Second link of a hand-moved monitor arm; it also carries a keyboard tray.

Datum: first pivot axis, lower face at z = 0.

- First pivot: the seat lies below. Second pivot: 116 mm along x, the seat lies above, 49 mm from the first seat.
- Each pivot: two bushes pressed into Ø24, with Ø29 flanges. The far flange rests 31.6 mm from the eye's seat side; a 0.5 mm shim, spring and Ø28 pin head follow, to 44.5 mm.
- Each needs a curved stop key facing its seat: radius 17, 4 wide, ±25° long, 7 deep. The first points along x, the second 7° clockwise from x.
- Tray bracket: 46 wide, flat face 27 mm from the second axis, turned 21° from x. Two M6 screws, 24 apart, at z = 29.
- Load: monitor 7 kg, 60 mm beyond the second axis; tray 3 kg, 240 mm beyond.
- Wiped with disinfectant. 50 a year.

Two bearings in parallel and a bracket face in fixed relation call for one solid piece. At 50 a year it is milled from a 6061-T6 block, with both eyes bored in the first set-up so that their axes stay parallel. It is polished with the fits masked.

The link is 46 mm high throughout. That is what a pivot needs: the pin head ends at 44.5 mm and so lies 1.5 mm below the surface. Each eye is Ø42, bored to Ø24 for the bushes and opened to Ø30 for flange, spring and head. The two eyes open in opposite directions, since their seats lie on opposite sides. The first thus opens upward, and left open it would let disinfectant run through the 1 mm gap round the pin head to the spring, where no cloth reaches. A self-adhesive polyester disc, Ø40 x 1 mm, is therefore asked of the arm's designer as a piece of its own, to be stuck over this mouth once the pin is in. The flat face round the Ø30 mouth gives it a seat 5 mm wide, and the sunk pin head stays clear of it. Whoever changes the shim peels the disc off and sticks on a new one.

A bar 26 mm wide joins them. With everything in line the weights give 7 x 9.81 x 0.176 + 3 x 9.81 x 0.356 = 22.6 N·m. Over 26 x 46² / 6 = 9,170 mm³ that is 2.5 MPa in the bar, and about 5 MPa through the bored eye, so the height the pivots need gives ample strength.

A flat nose, 42 mm wide, takes the tray bracket on two M6 threads 12 mm deep.

CAD program (build123d, mm):

```python
"""Outer monitor link."""

from functools import cache
from math import radians, sin, tan
from build123d import *

PITCH = {3: 0.5, 4: 0.7, 5: 0.8, 6: 1.0, 8: 1.25, 12: 1.75, 16: 1.5}  # M16 is fine
OUTER_LINK = 116
OUTER_ANGLE = 315
LINK_NOSE = 27
SCREEN_ANGLE = 336
EYE_D = 42
EYE_H = 46
BUSH = (20, 24, 12)
BUSH_FLANGE = (29, 1.5)
JOURNAL = 41.6
WAVE_T, SHIM_T = 6.5, 0.5  # the spring is squeezed 1.7 and is 1.5 from solid; the shim under it is chosen from 0.2 to 1, to set the friction and to take up wear
STOP_R = 17
STOP_W = 4
STOP_ARC = 25
STOP_POCKET = 7


def outline(points):
    """A face through (x, y) corners; a third number rounds a corner, or chamfers it if negative."""
    corners, edges = [], []
    for before, at, after in zip(points[-1:] + points[:-1], points, points[1:] + points[:1]):
        p, size = Vector(*at[:2]), at[2] if len(at) > 2 else 0
        a, b = (Vector(*before[:2]) - p).normalized(), (Vector(*after[:2]) - p).normalized()
        half_angle = radians(a.get_angle(b)) / 2
        back = size / tan(half_angle) if size > 0 else -size
        crown = p + (a + b).normalized() * (size / sin(half_angle) - size) if size > 0 else None
        corners.append((p + a * back, crown, p + b * back))
    for (start, crown, end), (following, _, _) in zip(corners, corners[1:] + corners[:1]):
        if (end - start).length > 1e-6:
            edges.append(Edge.make_line(start, end) if crown is None else Edge.make_three_point_arc(start, crown, end))
        if (following - end).length > 1e-6:
            edges.append(Edge.make_line(end, following))
    face = Face(Wire(edges))
    return face if face.normal_at().Z > 0 else -face


def half(points):
    """The half section (radius, z) of a turned piece."""
    return Plane.XZ * outline(points)


def bore(points):
    """Cuts a round hole of that half section at each active location, against its z."""
    add(Solid.revolve(half([(0, points[0][1]), *points]), 360, Axis.Z), mode=Mode.SUBTRACT)


def drill_point(d, depth):
    return [(d / 2, -depth), (0, -depth - d / 2 / tan(radians(59)))]


def tapped(d, depth):
    """A blind thread, over a pilot hole that is three pitches deeper."""
    core = round(d - PITCH[d], 1)
    bore([(d / 2, 0), (d / 2, -depth), (core / 2, -depth), *drill_point(core, depth + 3 * PITCH[d])])


def facing(at, normal):
    """A place whose z points along the normal."""
    return Location(Plane(at, z_dir=normal))


def on_x(points, x, normal=1):
    return [facing((x, y, z), (normal, 0, 0)) for y, z in points]


def arc_slot(r, middle, reach, width):
    with BuildSketch() as slot:
        with BuildLine(mode=Mode.PRIVATE) as way:
            CenterArc((0, 0), r, middle - reach, 2 * reach)
        SlotArc(way.edges()[0], width)
    return slot.sketch.face()


def dumbbell(length, d0, d1, waist, blend):
    """Two bosses on the x axis, joined by a bar."""
    with BuildSketch() as plan:
        Circle(d0 / 2)
        with Locations((length, 0)):
            Circle(d1 / 2)
        Rectangle(length, waist, align=(Align.MIN, Align.CENTER))
        fillet([v for v in plan.vertices() if abs(abs(v.Y) - waist / 2) < 1e-6], blend)
    return plan.sketch.face()


EYE_FROM = BUSH_FLANGE[1]
EYE_FLOOR = JOURNAL - WAVE_T - SHIM_T - BUSH_FLANGE[1]
EYE_MOUTH = BUSH_FLANGE[0] + 1


def eye(stop, depth=EYE_H):
    """Bores an eye at each active location, which is on its face toward the seat."""
    floor, wide = EYE_FLOOR - EYE_FROM, EYE_MOUTH / 2
    bore([(BUSH[1] / 2, 0), (BUSH[1] / 2, -floor), (wide, -floor), (wide, -depth), (0, -depth)])
    add(Solid.extrude(arc_slot(STOP_R, -stop, STOP_ARC, STOP_W + 0.1), (0, 0, -STOP_POCKET)), mode=Mode.SUBTRACT)


def under(x=0, y=0, z=0):
    return Pos(x, y, z) * Rot(180, 0, 0)


SWIVEL_MIDDLE = -28
NOSE_FRAME = Pos(OUTER_LINK, 0, 0) * Rot(0, 0, SCREEN_ANGLE - OUTER_ANGLE)
HANGER_BOLTS = [(-12, EYE_H / 2 + 6), (12, EYE_H / 2 + 6)]


@cache
def make_outer_link():
    with BuildPart() as link:
        with BuildSketch():
            add(dumbbell(OUTER_LINK, EYE_D, EYE_D, 26, 9))
            with Locations(NOSE_FRAME):
                add(outline([(0, -EYE_D / 2), (LINK_NOSE, -EYE_D / 2, 2), (LINK_NOSE, EYE_D / 2, 2), (0, EYE_D / 2)]))
        extrude(amount=EYE_H)
        with Locations(under()):
            eye(0)  # opens upward: a self-adhesive disc of 40 x 1 closes it over the pin
        with Locations(NOSE_FRAME * Pos(0, 0, EYE_H)):
            eye(-SWIVEL_MIDDLE)
        with Locations(*[NOSE_FRAME * at for at in on_x(HANGER_BOLTS, LINK_NOSE)]):
            tapped(6, 12)
    return link.part


result = make_outer_link()
```
